This piston works in a pulling cylinder that carries part of a robot arm's weight. It slides in a 70 mm steel bore at up to 0.29 m/s over a 234 mm stroke, with oil at up to 200 bar on the rod's side and filtered air on the other. The rod is 36 mm thick; its end is flat, has an M16 thread in the middle and carries an O-ring in a groove 3 to 7 mm from that end. Oil must not pass the piston or creep along the rod. The store keeps 70 mm energised seals for a groove of 59 by 4.2 mm, and bronze-filled guide tape 9.5 mm wide and 1.5 thick. We build 300 cylinders a year.

Oil pushes the piston away from the rod with 20 MPa × 2,831 mm² = 57 kN, so the joint to the rod matters most. An M16 cap screw goes through the piston into the rod. Its head lies in a 26 mm recess, 17 deep, on an 11 mm floor, which it presses with at least 308 MPa at full pressure, since the hole's chamfer leaves the 24 mm head a ring that starts at 18.5 mm. Ductile iron takes that and turns cleanly.

On the other face a 36.05 mm socket, 12 deep, centres the rod and covers its O-ring; a 20 degree ramp at the mouth lets the ring in unhurt.

The body is 40 mm long and 69.5 mm across, so iron never touches the bore. The seal sits in the middle, between two tape grooves of 67 by 9.7 mm. With 1.5 mm tape these bring the guides out to 70 mm.

CAD program (CadQuery, mm):

```python
"""Piston."""

import math
import cadquery as cq

PLAY = 0.05  # on the diameter of a spigot
LEAD = 0.5  # lead-in chamfer
RAMP, TURNED_RAMP = 3, 20  # length and angle of the lead-in over which an O-ring or a lip slides
CLEARANCE = {16: 17.5}

BARREL_BORE = 70
PISTON_BACK = -28
PISTON_FRONT = 12
ROD_D = 36

# Grooves: diameter, middle, width
SEAL_MIDDLE = (PISTON_BACK + PISTON_FRONT) / 2
SEAL_GROOVE = (59, SEAL_MIDDLE, 4.2)  # to ISO 7425-1, between two bands of guide tape
BAND_GROOVES = [(67, SEAL_MIDDLE + s * 12, 9.7) for s in (-1, 1)]
grooves = [SEAL_GROOVE, *BAND_GROOVES]

outside = (BARREL_BORE - 0.5) / 2
back_bore = 26 / 2
back_step = 17 + PISTON_BACK
screw_bore = CLEARANCE[16] / 2
rod_bore = (ROD_D + PLAY) / 2

profile = [
    (outside - LEAD, PISTON_BACK),
    (outside, PISTON_BACK + LEAD),
    (outside, PISTON_FRONT - LEAD),
    (outside - LEAD, PISTON_FRONT),
    (rod_bore + RAMP * math.tan(math.radians(TURNED_RAMP)), PISTON_FRONT),
    (rod_bore, PISTON_FRONT - RAMP),
    (rod_bore, 0),
    (screw_bore + LEAD, 0),
    (screw_bore, -LEAD),
    (screw_bore, back_step + LEAD),
    (screw_bore + LEAD, back_step),
    (back_bore, back_step),
    (back_bore, PISTON_BACK + LEAD),
    (back_bore + LEAD, PISTON_BACK),
]

piece = cq.Workplane("XZ").polyline(profile).close().revolve(360, (0, 0), (0, 1))

for d, middle, width in grooves:
    ring = (
        cq.Workplane("XY")
        .workplane(offset=middle - width / 2)
        .circle(d / 2 + 6)
        .circle(d / 2)
        .extrude(width)
    )
    piece = piece.cut(ring)

result = piece
```
